The front wheel of a floor toy swings to a new heading by its own drag whenever the toy reverses. This part carries that wheel. 100,000 a year. Datum: the fixed upright pin's axis, z = 0 on the floor; x across, y rearward, in mm.

- The steel pin is 2 thick; its lower end is at z = 5.5. The belly's underside is at z = 15, its floor 1.6 thick.
- The wheel is 12 across and 5 wide, on a 2 × 10 steel pin. Going straight, its centre is at (9, 3, 6).
- It swings 60 degrees between stops: an arc slot through the belly's floor, 5.4 wide at radius 10, with flat ends. Straight ahead, the stop is at (−10, 0).
- It must turn at a light touch, and stay on when the toy is lifted. Small fingers and fluff should stay out of the slot.
- A hand on the toy puts 77 N upward on the wheel.
- Dust and drops of water.

The wheel's drag is all that turns it, so friction comes first. Acetal runs easily on greased steel, and hardly swells when wet. The bore is 2.1 mm wide and 8.5 mm long. Its closed floor, 1.2 mm thick, rests under the pin's end, so the load turns on a small radius.

Two cheeks, 5.4 mm apart, hold the wheel with 0.2 mm on each side and grip its pin. A rib ties the inner cheek to the sleeve, since 77 N acts 9.5 mm from the pin.

A disc of 16.5 mm radius covers the slot at every angle. It runs 1 mm under the belly, which it can meet if the wheel is overloaded.

A 4.6 mm lug rises through the slot as the stop. It ends 0.8 mm above the belly's floor, with a hole for a screw; a washer there keeps the carrier on without clamping it. A slide forms the wheel pin's hole through both cheeks.

The model, in CadQuery:

```python
"""Swivel carrier. Turns on the greased king pin and bears on its end; the lug is both stop and keeper."""

import math
import cadquery as cq

SHORT_SCREW_L = 6
PILOT = 1.8
SHAFT_D = 2
RUN_PLAY = 0.1
GRIP = 0.02
KNURL_BORE = SHAFT_D - GRIP
WHEEL_OFFSET = (9, 3)
LUG_R = 10
LUG_D = 4.6
FRONT_TYRE_D = 12
FRONT_W = 5
KING_PIN_Z = 5.5
SLEEVE_D = 5.2
LUG_TOP = 17.4
CARRIER_R, CARRIER_Z, CARRIER_T = 16.5, 12.5, 1.5


def slope(degrees):
    return math.tan(math.radians(degrees))


def block(x0, x1, y0, y1, z0, z1, draft):
    """A rectangle drawn from z0 to z1, narrowing by the draft."""
    width, depth = abs(x1 - x0), abs(y1 - y0)
    inset = 2 * abs(z1 - z0) * slope(draft)
    return (
        cq.Workplane("XY", origin=((x0 + x1) / 2, (y0 + y1) / 2, z0))
        .rect(width, depth)
        .workplane(offset=z1 - z0)
        .rect(width - inset, depth - inset)
        .loft(ruled=True)
    )


def post(at, d, z0, z1, draft=0.6, d1=None):
    """A round boss or core pin that stands on z0 and narrows toward z1."""
    d1 = d - 2 * abs(z1 - z0) * slope(draft) if d1 is None else d1
    cone = cq.Solid.makeCone(d / 2, d1 / 2, abs(z1 - z0), cq.Vector(*at, z0), cq.Vector(0, 0, z1 - z0))
    return cq.Workplane(obj=cone)


def pilot(at, z, depth):
    """The core hole for a tapping screw that enters at z; depth is signed."""
    return post(at, PILOT + 0.04, z, z + depth, d1=PILOT - 0.04 - abs(depth) * 0.012)


FRONT_AXLE = (WHEEL_OFFSET[1], FRONT_TYRE_D / 2)
LUG_AT = (-LUG_R, 0)

x, (y, z), top = WHEEL_OFFSET[0], FRONT_AXLE, CARRIER_Z + CARRIER_T

carrier = (
    post((0, 0), 2 * CARRIER_R, CARRIER_Z, top)
    .union(post((0, 0), SLEEVE_D, CARRIER_Z, KING_PIN_Z - 1.2))
    .union(cq.Workplane("XY", origin=(*LUG_AT, top)).circle(LUG_D / 2).extrude(LUG_TOP - top))
    .union(post(LUG_AT, LUG_D + 0.1, CARRIER_Z, LUG_TOP - SHORT_SCREW_L))
)

cheek = (
    cq.Workplane("YZ")
    .polyline([(y - 4.5, CARRIER_Z), (y - 2.6, z - 1), (y - 1.2, z - 2.6), (y + 1.2, z - 2.6), (y + 2.6, z - 1), (y + 4.5, CARRIER_Z)])
    .close()
    .extrude(2 * x)
)
for way in (1, -1):
    side = block(x + way * (FRONT_W / 2 + 0.2), x + way * (FRONT_W / 2 + 2.4), -9, 9, CARRIER_Z, 2, 0.6)
    carrier = carrier.union(cheek.intersect(side))
carrier = carrier.union(block(1.5, x - FRONT_W / 2 - 1, 0.1, 1.5, CARRIER_Z, z + 1.8, 0.6))

king_pin_bore = cq.Workplane("XY", origin=(0, 0, KING_PIN_Z)).circle((SHAFT_D + RUN_PLAY) / 2).extrude(top - KING_PIN_Z)
axle_bore = (
    cq.Workplane("YZ", origin=(x - FRONT_W - 0.5, 0, 0))
    .center(*FRONT_AXLE)
    .circle(KNURL_BORE / 2)
    .extrude(x + FRONT_W + 0.5)
)
carrier = carrier.cut(king_pin_bore).cut(pilot(LUG_AT, LUG_TOP, -SHORT_SCREW_L)).cut(axle_bore)

result = carrier
```
